Three of these short shafts serve in each robot wrist, 1200 a year. Each joins a mitre gear to a pulley or a reducer input. Peak torque is 7 N m, at up to about 3000 rpm, and a belt may pull sideways with 300 N, 111 mm from the gears' apex.

All distances are from that apex. The gear has a 12 mm bore and ends at 17 and 36 mm. Two ball bearings, bore 12 mm, occupy 36 to 44 mm and 72 to 80 mm; their inner rings may be backed up to 17 mm diameter. A 15 mm oil seal runs between 65 and 70 mm. A loose spacer fills 80 to 88 mm, and the driven hub, bore 12 mm, 88 to 118 mm.

Gear and hub take 4 × 4 × 12 mm keys centred at 27 and 103 mm. Each is clamped against its bearing by an M4 screw and washer on the shaft's end.

Everything on this shaft is stacked from its two ends against one collar in the middle. The collar is 15 mm in diameter, runs from 44 to 72 mm, backs both bearings and doubles as the seal's running surface. The shaft is turned from tempered 42CrMo4 bar. The land under the seal is then hardened and ground; both ends are ground too, since turning does not surely hold the bearings' k5 fit, which is 8 µm wide.

Both ends are 12.01 mm, a light interference for bearings and keyed hubs. The belt's pull bends the shaft most under the middle of the outer bearing, at 76 mm: 300 × 35 = 10500 N mm, or 62 MPa. At the keys, 7 N m makes 1170 N, which presses on the shaft's seat with 1170 / (8 × 2.5) = 58 MPa.

The shaft runs from 18 to 117 mm, 1 mm short of gear and hub at each end. The washers therefore clamp the stack and not the shaft. Both ends have M4 threads 10 mm deep.

The model, in CadQuery:

```python
"""Bevel shaft."""

import math
import cadquery as cq

PITCH = {3: 0.5, 4: 0.7, 5: 0.8, 6: 1, 8: 1.25, 10: 1.5, 12: 1.75, 14: 2, 16: 2, 20: 2.5, 50: 1.5}
TAP_DRILL = {3: 2.5, 4: 3.3, 5: 4.2, 6: 5, 8: 6.8, 10: 8.5, 12: 10.2, 14: 12, 16: 14, 20: 17.5}
SEAT = 0.01
MITRE_FRONT = 17
SHAFT_D = 12
KEY_L = 12
END_M = 4
END_THREAD = 10
KEY = {12: (4, 4, 2.5, 1.8)}
TEETH_W = 14
WRIST_BELT = {"A6": 88, "A5": 104}  # where the teeth begin, from the forearm's middle


def point_of(d):
    """The height of a 140 degree drill's point."""
    return d / 2 * math.tan(math.radians(20))


def tap_hole_depth(m, depth):
    return depth + 3 * PITCH[m]


HUB_END = WRIST_BELT["A5"] + TEETH_W
KEYS = (27, 103)
EDGE = 0.4

start, end = MITRE_FRONT + 1, HUB_END - 1
r, collar_r = (SHAFT_D + SEAT) / 2, 15 / 2

# The stepped outline, each proud edge broken
shaft = (
    cq.Workplane("XZ")
    .polyline([
        (0, start),
        (r - EDGE, start),
        (r, start + EDGE),
        (r, 44),
        (collar_r - EDGE, 44),
        (collar_r, 44 + EDGE),
        (collar_r, 72 - EDGE),
        (collar_r - EDGE, 72),
        (r, 72),
        (r, end - EDGE),
        (r - EDGE, end),
        (0, end),
    ])
    .close()
    .revolve(360, (0, 0), (0, 1))
)

# Key seats
width, _, depth, _ = KEY[SHAFT_D]
key_seats = (
    cq.Workplane(cq.Plane((SHAFT_D / 2 - depth, 0, 0), (0, 0, 1), (1, 0, 0)))
    .pushPoints([(z, 0) for z in KEYS])
    .slot2D(KEY_L, width)
    .extrude(5)
)

# Tapped ends: blind threads, each with its tapping hole
d, deep = TAP_DRILL[END_M], tap_hole_depth(END_M, END_THREAD)
tapped = (
    cq.Workplane("XZ")
    .polyline([
        (0, 1),
        (END_M / 2, 1),
        (END_M / 2, -END_THREAD),
        (d / 2, -END_THREAD),
        (d / 2, -deep),
        (0, -deep - point_of(d)),
    ])
    .close()
    .revolve(360, (0, 0), (0, 1))
)

result = (
    shaft
    .cut(key_seats)
    .cut(tapped.translate((0, 0, end)))
    .cut(tapped.rotate((0, 0, 0), (1, 0, 0), 180).translate((0, 0, start)))
)
```
